- Closes the right side of a robot's lower arm, where the cable harness crosses the elbow.
- Datum: the elbow axis on the arm's machined side face; x points away from the shoulder, heights are from that face.
- The face's outline: radius 61 round the datum; radius 46.5 round (-185, 5) and (-185, 7); between them hollow flanks of radius 400 about (-115, 454) and (-115, -448).
- Six blind M4 threads: (-2, 55.5), (-2, -55.5), (51, -21), (-105, 48), (-223, 22), (-185, -36).
- A 1 mm gasket, squeezed to 0.8, lies between.
- Inside, a cable bracket at x = -53 stands 26 high. Outside, nothing may pass 45.
- Coolant splashes (IP54) and knocks from parts; no working load.
- 2,000 a year, painted white like the arm.

The height follows from the bracket. A 29 mm cover with a 2.5 mm wall has its ceiling 26.5 above the rim, or 27.3 above the face with the gasket. That clears the bracket by 1.3 mm and stays well inside the 45 allowed.

A knock should dent neither the cover nor the harness, so it is metal. At 2,000 a year a die for A380 is reasonable, and it gives the thin wall and the curved outside in one shot. The sides lean inward all the way from the rim to a flat top, so the shell leaves the die without slides.

The rim repeats the arm's outline, so no ledge collects coolant. At each of the six screws a boss comes down to the rim. The M4 heads sit in deep counterbores, only 4 mm above the rim, so short screws do. Beside the rim the counterbores run out through the curved side. Holes and counterbores are drafted and cast in place.

CAD program (FreeCAD, mm):

```python
"""Right elbow cover.

x = 0 is the shoulder axis (axis 2); the brief's datum, the elbow axis (axis 3), lies at x = 330.
z = 0 is the cover's rim, 0.8 above the arm's face on the squeezed gasket; z looks outward.
"""

import math
import FreeCAD as App
import Part
from FreeCAD import Vector

ARM_L = 330  # axis 2 to axis 3
COVER_WALL = 2.5
CLEAR, HEAD = 4.5, 7  # M4
ARM_SIDE = [(ARM_L, 0, 61), (215, 454, -400), (145, 7, 46.5), (145, 5, 46.5), (215, -448, -400)]
ARM_FACE = [(ARM_L, 0, 30), (215, 453, -422), (145, 10, 25), (145, 8, 25), (215, -442, -422)]  # flat of the cover
ARM_SCREWS = [(328, -55.5), (381, -21), (328, 55.5), (225, 48), (107, 22), (145, -36)]
SIDE_COVER_H = 29
DOME = [(0, 0), (0.07, 0.24), (0.24, 0.49), (0.48, 0.73), (0.76, 0.92), (1, 1)]
SCREW_SEAT = 4  # under the head of a cover screw


def tangents(circles):
    """The outward normal, in radians, of the line that leaves each circle for the next."""
    pairs = zip(circles, circles[1:] + circles[:1])
    return [math.atan2(b[1] - a[1], b[0] - a[0]) - math.acos((a[2] - b[2]) / math.dist(a[:2], b[:2])) for a, b in pairs]


def arcs(circles, inset=0, least=1):
    """The outline moved in by inset, as arcs (x, y, radius, from angle, sweep); no corner gets sharper than least."""
    out, normals = [], tangents(circles)
    for (x, y, r), start, end in zip(circles, normals[-1:] + normals, normals):
        sweep = (end - start) % math.tau - (math.tau if r < 0 else 0)
        back = max(least - r + inset, 0) if r > 0 else 0
        shift = back / math.cos(sweep / 2)
        out.append((x - shift * math.cos(start + sweep / 2), y - shift * math.sin(start + sweep / 2), r - inset + back, start, sweep))
    return out


def outline(circles, inset=0, z=0):
    bends = [[Vector(x + r * math.cos(a + k * sweep / 2), y + r * math.sin(a + k * sweep / 2), z) for k in range(3)]
             for x, y, r, a, sweep in arcs(circles, inset)]
    edges = []
    for a, b in zip(bends, bends[1:] + bends[:1]):
        edges += [Part.Arc(*a).toShape(), Part.LineSegment(a[2], b[0]).toShape()]
    return Part.Wire(edges)


def between(a, b, share):
    return [tuple(p + (q - p) * share for p, q in zip(c, d)) for c, d in zip(a, b)]


def dome(rim, flat, height, wall=0, past=0):
    """A cover's outside; with a wall, the room in it, which reaches past the rim."""
    rows = []
    for k, (share, rise) in enumerate(DOME):
        turn = math.radians(75) * k / (len(DOME) - 1)
        down = wall if rise == 1 else wall * math.sin(turn) if rise else past
        rows.append(outline(between(rim, flat, share), wall * math.cos(turn), rise * height - down))
    return Part.makeLoft(rows, True, False, False, 8)


def cover_pockets():
    """The screw holes with their counterbores, drafted toward the outside."""
    head, hole, top = HEAD / 2 + 0.3, CLEAR / 2, SIDE_COVER_H + 1
    pockets = []
    for x, y in ARM_SCREWS:
        shank = Part.makeCone(hole, hole + 0.2, SCREW_SEAT, Vector(x, y, 0))
        counterbore = Part.makeCone(head, head + 0.035 * (top - SCREW_SEAT), top - SCREW_SEAT, Vector(x, y, SCREW_SEAT))
        pockets.append(shank.fuse(counterbore))
    return pockets


def cover_room():
    """The hollow of a cover, less the bosses round its screws."""
    boss = HEAD / 2 + 2.2
    bosses = [Part.makeCone(boss, boss + 0.05 * SIDE_COVER_H, SIDE_COVER_H + 2, Vector(x, y, -2)) for x, y in ARM_SCREWS]
    return dome(ARM_SIDE, ARM_FACE, SIDE_COVER_H, COVER_WALL, past=1).cut(bosses)


def side_cover():
    shell = dome(ARM_SIDE, ARM_FACE, SIDE_COVER_H)
    shell = shell.cut(cover_room())
    return shell.cut(cover_pockets())


result = side_cover()
Part.show(result)
```
